In a two-speed hand coil winder, this gear passes the drive from the crank shaft to the spindle.
- It sits on a spigot 22.03 mm in diameter and 9 mm long, against a shoulder. In one speed the spigot drives it with 2.4 Nm.
- Spindle pinion: 24 teeth, 11 mm wide, 47 mm away.
- Crank gear: 30 teeth, 9 mm wide, 50 mm away. It slides endwise out of mesh and back in at standstill.
- All teeth are module 1, 20°.
- Tooth load is 333 N at each mesh.
- On the shoulder side another gear comes within 1.5 mm of the shoulder plane; on the other side a fixed cover lies 3 mm beyond the spigot's end.

The two centre distances leave one tooth count: 2 x 47 − 24 = 70, and 2 x 50 − 30 = 70. The gear is 9 mm wide, which fills the spigot and matches the crank gear without using up the gaps on either side.

The flanks see 630 to 680 MPa at 333 N, so it is hobbed from 42CrMo4 at 30 HRC. Plain C45 would be overloaded.

The bore is 22 mm, a press fit of 0.03 mm on the spigot. The 2.4 Nm needs only 2,400 / 11 = 218 N of grip round the seat, so no key is cut. The rim is bevelled by 1 mm at both ends, and the bevel on the entry side guides the sliding gear's teeth into the gaps. The disc is left solid.

CAD program (CadQuery, mm):

```python
"""Idler gear."""

from math import acos, cos, pi, radians, sin, tan
import cadquery as cq

MODULE, PRESSURE_ANGLE, BACKLASH = 1, 20, 0.08
IDLER_TEETH = 70
GEAR_W = 9
GEAR_BORE = 22
LEAD_IN = 1
CHAMFER = 0.5


def tip_d(teeth):
    return MODULE * (teeth + 2)


pitch_r = MODULE * IDLER_TEETH / 2
base_r, root_r = pitch_r * cos(radians(PRESSURE_ANGLE)), pitch_r - 1.25 * MODULE


def involute(r):
    angle = acos(min(base_r / r, 1))
    return tan(angle) - angle


def flank(r, side):
    angle = side * (pi / 2 / IDLER_TEETH + BACKLASH / 2 / pitch_r + involute(r) - involute(pitch_r))
    return r * cos(angle), r * sin(angle)


blank = (
    cq.Workplane("XY")
    .circle(tip_d(IDLER_TEETH) / 2)
    .extrude(GEAR_W)
    .faces("|Z")
    .edges()
    .chamfer(LEAD_IN)
    .faces(">Z")
    .workplane()
    .hole(GEAR_BORE)
    .edges("%CIRCLE")
    .edges(cq.selectors.RadiusNthSelector(0))
    .chamfer(CHAMFER)
)

left, right = ([flank(pitch_r + h * MODULE, side) for h in (-0.95, 0, 1.15)] for side in (1, -1))
gap = (
    cq.Workplane("XY")
    .moveTo(*left[0])
    .threePointArc(left[1], left[2])
    .lineTo(*right[2])
    .threePointArc(right[1], right[0])
    .threePointArc((root_r, 0), left[0])
    .close()
    .extrude(GEAR_W)
)
gaps = (
    cq.Workplane("XY")
    .polarArray(0, 180 / IDLER_TEETH, 360, IDLER_TEETH)
    .eachpoint(lambda loc: gap.val().moved(loc))
)

result = blank.cut(gaps)
```
